A sprung wheel carrier is a 25 mm plate of S235 that rides on two vertical guide rods. This part holds one rod in the plate and carries the foot of a coil spring. Heights count from the plate's underside.

- Plate: Ø40 bore, square to the faces, with a 3 mm bevel at the underside.
- Rod: Ø30, passes right through; a Ø8 cross pin secures it at 38 mm.
- Spring: Ø47 outside, 8 mm wire, round the rod; its foot stands at 50 mm and presses with up to 3.1 kN.
- Worst knock: 1.6 kN m of bending between plate and rod.
- Below the plate, 14 mm are free.
- It stays in the plate for life; the rod must come out for service.
- Dusty warehouse floor, some water.
- 800 a year.

The bending moment sets the length. If the rod were held only in the plate's 25 mm, the edge pressure would be 6 × 1.6 kN m/(30 × 25²) = 510 MPa, beyond the steel's yield. I let the sleeve run from 6 mm under the plate to the spring's foot at 50 mm. Less its chamfers that is 54 mm of bore, and the pressure falls to about 110 MPa.

It is turned from S355, which welds well to the S235 plate. The Ø39.9 shank drops into the plate until a Ø48 collar sits on top; the collar's end is also the spring's seat. A 3 mm bevel under the collar makes a groove for the upper weld, and the 6 mm below gives the lower weld a wall to run round. Welding pulls the bore out of true, so it is finished to Ø30 afterwards. The Ø8 cross hole goes through both walls at 38 mm.

The model, in CadQuery:

```python
"""Rod sleeve."""

import cadquery as cq

DOWEL = 8
ROD_D = 30
SLEEVE_D, SLEEVE_SHANK, SLEEVE_ABOVE, SLEEVE_BELOW = 48, 40, 25, 6
WELD_GROOVE = 3  # in the sleeve's shoulder and the carrier's underside
CARRIER_Z = 304
CARRIER_T = 25
CARRIER_TOP = CARRIER_Z + CARRIER_T
CROSS_PIN_Z = CARRIER_TOP + 13


def sleeve_profile(bore_d):
    """(radius, z) round the turned section, chamfers included."""
    top = CARRIER_T + SLEEVE_ABOVE
    bore_r, shank_r, sleeve_r = bore_d / 2, (SLEEVE_SHANK - 0.1) / 2, SLEEVE_D / 2
    return [
        (bore_r, -SLEEVE_BELOW + 1),
        (bore_r + 1, -SLEEVE_BELOW),
        (shank_r - 0.5, -SLEEVE_BELOW),
        (shank_r, -SLEEVE_BELOW + 0.5),
        (shank_r, CARRIER_T),
        (sleeve_r - WELD_GROOVE, CARRIER_T),
        (sleeve_r, CARRIER_T + WELD_GROOVE),
        (sleeve_r, top - 0.5),
        (sleeve_r - 0.5, top),
        (bore_r + 1, top),
        (bore_r, top - 1),
    ]


cross_hole = (
    cq.Workplane("YZ", origin=(0, 0, CROSS_PIN_Z - CARRIER_Z))
    .circle(DOWEL / 2)
    .extrude(SLEEVE_D, both=True)
)

result = (
    cq.Workplane("XZ")
    .polyline(sleeve_profile(ROD_D))
    .close()
    .revolve(360, (0, 0, 0), (0, 1, 0))
    .cut(cross_hole)
)
```
